Car-side half of a 60 mm mecanum wheel, 30.6 mm wide; 4,000 a year. Datum: wheel's middle, z toward the car.

Nine rollers, 27 mm long with 24.4 mm tyres, are centred on z = 0, 24.1 mm from the axle. Their axes stand at 45 degrees: on the +x roller, y falls as z rises. Each turns on a 2 x 34 mm steel pin, pushed in from the car's side. The pin's last 3.5 mm are knurled to 2.14 mm and must hold in this half. Its tip may reach 16.5 mm beyond the roller's middle.

The other half offers a 10.5 mm bore with a flat 4.45 mm from the axle, z = -5.4 to -7, and five bosses for 2.2 mm screws on a 12 mm radius, faces at z = 1. The flat and one boss lie on +x. A hexagon, 6.8 mm across flats at z = -4 and tapering 0.5 degrees a side, drives this half up to z = 7.6. A 2.2 mm screw along the axle holds the wheel on; its 4.2 mm head bears on this half at z = -7.

One roller may carry 9 N. The wheel may lean 1.3 degrees, this side down.

The lobed rim is too intricate for anything but moulding at this number, and ABS, in a full wall, takes a knurl without splitting. Holes at 45 degrees would need nine slides in the mould, so the pin holes are drilled afterwards.

Each lobe has a flat face 13.8 mm from the roller's middle, which gives 0.3 mm of play. A boss of 4.9 mm round the pin ends square to it at 17.7 mm, for the drill and the press. It leaves 1.4 mm of wall toward the axle, where the load presses, but only 0.8 mm outward at its end, where the rim is trimmed (0.4 mm at the countersink's mouth), and 0.9 mm on the side away from the car. The hole is 2.05 mm, so the knurl bites. Its ten ridges push 0.06 mm2 of ABS aside, which can stretch the hole by 1%, and the thin wall, which gives first, by more. ABS yields above 2%, but a stretch that stays can crack it sooner, above all under grease. Whether the thin wall holds is open: press greased pins into the first mouldings, and look for cracks after a month. Over 3.9 mm of length 9 N makes 1.2 MPa. Pressed flush, the pin's tip stops at 16.3 mm.

When the wheel leans it pivots on the far end of a tyre, 24 mm away, and this rim sinks 0.5 mm. The lobes therefore end at 28.9 mm radius, 1.1 mm off the floor.

A 10.4 mm pilot with a flat lines up both halves' lobes. The cup, 16 mm in radius, opens the five screws to a screwdriver.

The model, in CadQuery:

```python
"""Inner hub left hand."""

import math
import cadquery as cq

DRAFT = 1  # of moulded walls, degrees
TAPPER_CLEAR = 2.4
TAPPER_SEAT = 4.6
PIN_SLIP = 2.05
LEAD_IN = 0.35
WHEEL_D, WHEEL_WIDTH = 60, 30.6
ROLLERS, ROLLER_ANGLE, ROLLER_D, ROLLER_LENGTH, ROLLER_PLAY = 9, 45, 11.8, 27, 0.3
TYRE_END_D = 9.05
ROLLER_CIRCLE = (WHEEL_D - ROLLER_D) / 2
LOBE_S = ROLLER_LENGTH / 2 + ROLLER_PLAY  # the lobes' flat faces, along the roller
LOBE_Z = LOBE_S * math.cos(math.radians(ROLLER_ANGLE))
HUB_FACE = WHEEL_WIDTH / 2
LOBE_START, LOBE_RADII = 9, (23.6, 28.2, 29.5, 29.4, 28.2, 25.8, 23.2, 21.6)  # the rim at even steps over one roller's pitch, from this angle past the roller's middle
FACE_R = 17.5  # the flat of the wheel's face
LOBE_ROWS = [(LOBE_Z, 1), (11.2, 0.97), (12.6, 0.9), (13.8, 0.76), (14.6, 0.55), (15.05, 0.28), (HUB_FACE, 0)]  # height and fullness
PIN_BOSS_END = 17.7
PIN_BOSS_D = 4.9
INNER_RIM_R = 28.9  # the inner lobes and their bosses stay off the floor as the wheel leans under its load
HUB_WALL = 1.6
OUTER_FLOOR_Z, INNER_FLOOR_Z, INNER_CUP_R = 7, 7.6, 16
HUB_SCREWS, HUB_SCREW_R, HUB_JOINT_Z = 5, 12, -1
HEXAGON, HEXAGON_END_Z, HUB_BOSS_D, HUB_KEY = 6.8, 4, 10.4, 4.4
FIT_DRAFT = 0.5


def polar(radius, degrees):
    return radius * math.cos(math.radians(degrees)), radius * math.sin(math.radians(degrees))


def turned(*outline):
    """A solid of revolution about z from (radius, z) corners."""
    return cq.Workplane("XZ").polyline(outline).close().revolve(360, (0, 0, 0), (0, 1, 0))


def drafted(d, root, end, draft=DRAFT):
    """A round boss or core pin along z that is d across at its end, and grows toward its root."""
    return turned((0, root), (d / 2 + abs(end - root) * math.tan(math.radians(draft)), root), (d / 2, end), (0, end))


def spin(x=0, z=0):
    """A turn about x or z."""
    return cq.Location((0, 0, 0), (1, 0, 0), x) if x else cq.Location((0, 0, 0), (0, 0, 1), z)


def placed(body, places):
    """Copies of a body, one at each place."""
    return cq.Workplane("XY").newObject([body.val().moved(place) for place in places])


def ring(count, radius=0):
    """Places evenly round z, each turned to face outward."""
    return [spin(z=k * 360 / count) * cq.Location((radius, 0, 0)) for k in range(count)]


def roller_place(hand, k=0):
    """Roller k in its wheel; z runs along its pin toward the car."""
    return spin(z=k * 360 / ROLLERS) * cq.Location((ROLLER_CIRCLE, 0, 0)) * spin(x=-hand * ROLLER_ANGLE)


def roller_places(hand, along=0):
    """The same point along every roller's pin."""
    return [roller_place(hand, k) * cq.Location((0, 0, along)) for k in range(ROLLERS)]


def roller_room(hand):
    """What a roller's end needs above the rim's parting plane."""
    room = turned((0, 0), (ROLLER_D / 2 + 1.7, 0), (TYRE_END_D / 2 + 0.3, LOBE_S), (0, LOBE_S))
    return placed(room, [roller_place(hand) * spin(z=hand * 90)])


def hub_rim(hand):
    """The lobed rim that both halves of a hub share, face up."""
    step = 360 / ROLLERS / len(LOBE_RADII)
    sections = []
    for z, fullness in LOBE_ROWS:
        points = [polar(FACE_R + (r - FACE_R) * fullness, hand * (LOBE_START + k * step)) for k, r in enumerate(LOBE_RADII * ROLLERS)]
        section = cq.Workplane("XY", origin=(0, 0, z)).spline(
            points[-1:] + points[:-1], periodic=True, parameters=list(range(len(points) + 1)), makeWire=True
        )
        sections.append(section.val())
    thrust_face = turned((0, -0.5), (3.1, -0.5), (2.7, 0.8), (1.6, 2.4), (0, 2.4))
    return (
        cq.Workplane(obj=cq.Solid.makeLoft(sections))
        .union(placed(thrust_face, roller_places(hand, LOBE_S)))  # thrust face under each pin
        .cut(placed(roller_room(hand), ring(ROLLERS)))
    )


def pin_boss(hand):
    """On an inner lobe: a wall round the pin's knurl, thinner at the rim's edge and the lobe's underside, and a square face for the drill and the press."""
    wall = (
        cq.Workplane(cq.Plane(roller_place(hand) * cq.Location((0, 0, PIN_BOSS_END))))
        .center(0, hand * PIN_BOSS_D / 2)
        .slot2D(2 * PIN_BOSS_D, PIN_BOSS_D, 90)
        .extrude(LOBE_S + 0.4 - PIN_BOSS_END)
    )
    sides = (
        cq.Workplane("XY", origin=(ROLLER_CIRCLE, hand * LOBE_Z, LOBE_Z))
        .slot2D(2 * PIN_BOSS_D + 0.6, PIN_BOSS_D - 0.1, 90)
        .extrude(HUB_FACE - LOBE_Z, taper=DRAFT)
    )
    return wall.intersect(sides)


def inner_hub_moulding(hand):
    under, joint, end = INNER_FLOOR_Z - HUB_WALL, -HUB_JOINT_Z, -OUTER_FLOOR_Z
    wall = INNER_CUP_R + HUB_WALL

    boss_face = cq.Workplane("XY").box(PIN_BOSS_D + 0.2, 2 * PIN_BOSS_D, PIN_BOSS_D / 2, centered=(True, True, False))
    hub = (
        hub_rim(hand)
        .cut(placed(boss_face, roller_places(hand, PIN_BOSS_END)))  # lays each boss's face open
        .union(placed(pin_boss(hand), ring(ROLLERS)))
        .intersect(turned((0, 0), (INNER_RIM_R - 0.2, 0), (INNER_RIM_R, LOBE_Z), (INNER_RIM_R - 0.1, HUB_FACE), (0, HUB_FACE)))
        .union(turned((0, under), (wall, under), (wall + 0.15, LOBE_Z + 1), (0, LOBE_Z + 1)))  # cup
        .union(turned((0, under), (HUB_BOSS_D / 2 + 0.2, under), (HUB_BOSS_D / 2, end + 2), (HUB_BOSS_D / 2 - 0.02, end + 0.4), (HUB_BOSS_D / 2 - 0.4, end), (0, end)))
    )

    flat = cq.Workplane("XY", origin=(HUB_KEY, 0, end)).box(2, HUB_BOSS_D, HUB_WALL + 0.6, centered=(False, True, False))
    hub = hub.cut(flat)  # the pilot's flat
    hub = hub.cut(turned((0, INNER_FLOOR_Z), (INNER_CUP_R, INNER_FLOOR_Z), (INNER_CUP_R + 0.1, LOBE_Z + 0.6), (INNER_CUP_R + 2.2, LOBE_Z + 2.2),
                         (INNER_CUP_R + 2.8, HUB_FACE + 1), (0, HUB_FACE + 1)))

    screws = ring(HUB_SCREWS, HUB_SCREW_R)
    hub = (
        hub.union(placed(drafted(TAPPER_SEAT + 2.4, under, joint), screws))
        .cut(placed(drafted(TAPPER_SEAT, INNER_FLOOR_Z, joint + HUB_WALL), screws))
        .cut(placed(cq.Workplane("XY").cylinder(2 * under, TAPPER_CLEAR / 2), screws))
    )

    depth = HEXAGON_END_Z + INNER_FLOOR_Z
    corners = HEXAGON / math.cos(math.radians(30))
    mouth_corners = (HEXAGON + 2 * depth * math.tan(math.radians(FIT_DRAFT))) / math.cos(math.radians(30))
    hexagon = (
        cq.Workplane("XY", origin=(0, 0, -HEXAGON_END_Z))
        .polygon(6, corners)
        .workplane(offset=depth)
        .polygon(6, mouth_corners)
        .loft(ruled=True)
    )
    return hub.cut(hexagon).cut(cq.Workplane("XY").cylinder(2 * HUB_FACE, TAPPER_CLEAR / 2 + 0.1))


def pin_hole(depth):
    """Drilled and countersunk along z."""
    r = PIN_SLIP / 2
    return turned((0, -0.2), (r + LEAD_IN + 0.2, -0.2), (r, LEAD_IN), (r, depth), (0, depth + 0.6))


hand = -1

# the pins are pressed in flush, and stay 0.2 off the floors of the other half's blind holes
pin_holes = placed(pin_hole(PIN_BOSS_END - LOBE_S + 1), [place * spin(x=180) for place in roller_places(hand, PIN_BOSS_END)])

result = inner_hub_moulding(hand).cut(pin_holes)
```
